A robot's head turns on a crossed roller bearing, 15 x 26 x 5, whose outer ring must be held in its seat. The seat is 5 mm deep in a flat face of 34 x 35 mm, with four M2 threads at ±13.5 mm along the short side and ±9 mm along the long one. A spacer 19 mm across turns through the middle with the inner ring, which is 19.7 mm across. The head's post turns 4.5 mm above the face, and everything, 2 mm screw heads included, must stay below it. The head weighs 15 N and tips the bearing with up to 0.8 N m. A hundred are needed a year, for dry indoor use.

A flat ring of sheet does this: it bears on the outer ring's rim and is screwed to the face around it. I cut it by laser from 1.5 mm stainless steel, which needs no coating, and deburr it.

The height decides the thickness. With 2 mm screw heads on 1.5 mm of sheet, 1 mm stays free under the turning post.

The bore is 23 mm, so it covers 1.5 mm of the outer ring all round and stays 2 mm clear of the spacer. It cannot touch the inner ring. The tipping moment asks about 0.8 / 0.0245 = 33 N of that lip, which is little for steel.

The outline follows the face, 34 x 35 mm with 5 mm corners, and keeps 2.3 mm of metal outside the 2.4 mm screw holes.

The model, in CadQuery:

```python
"""Small retainer."""

import cadquery as cq

CLEAR = {2: 2.4, 3: 3.4, 4: 4.5, 5: 5.5, 6: 6.6, 8: 9, 10: 11}  # ISO 273
LIP = 1.5
RETAINER_T = 1.5


def retainer(outside, cage, breadth, screws, thread):
    """Clamps the bearing's outer ring into its seat."""
    x, y = screws
    return (
        cq.Workplane("XY")
        .rect(2 * breadth, 2 * cage)
        .extrude(RETAINER_T)
        .edges("|Z")
        .fillet(5)
        .faces(">Z")
        .workplane(origin=(0, 0, RETAINER_T))
        .hole(outside - 2 * LIP)
        .faces(">Z")
        .workplane(origin=(0, 0, RETAINER_T))
        .rarray(2 * x, 2 * y, 2, 2)
        .hole(CLEAR[thread])
    )


result = retainer(
    outside=26,
    cage=17.5,  # half width, along the hinge
    breadth=17,  # of the floor, likewise, across it
    screws=(13.5, 9),  # x, y of the retainer's four screws
    thread=2,  # of those
)
```
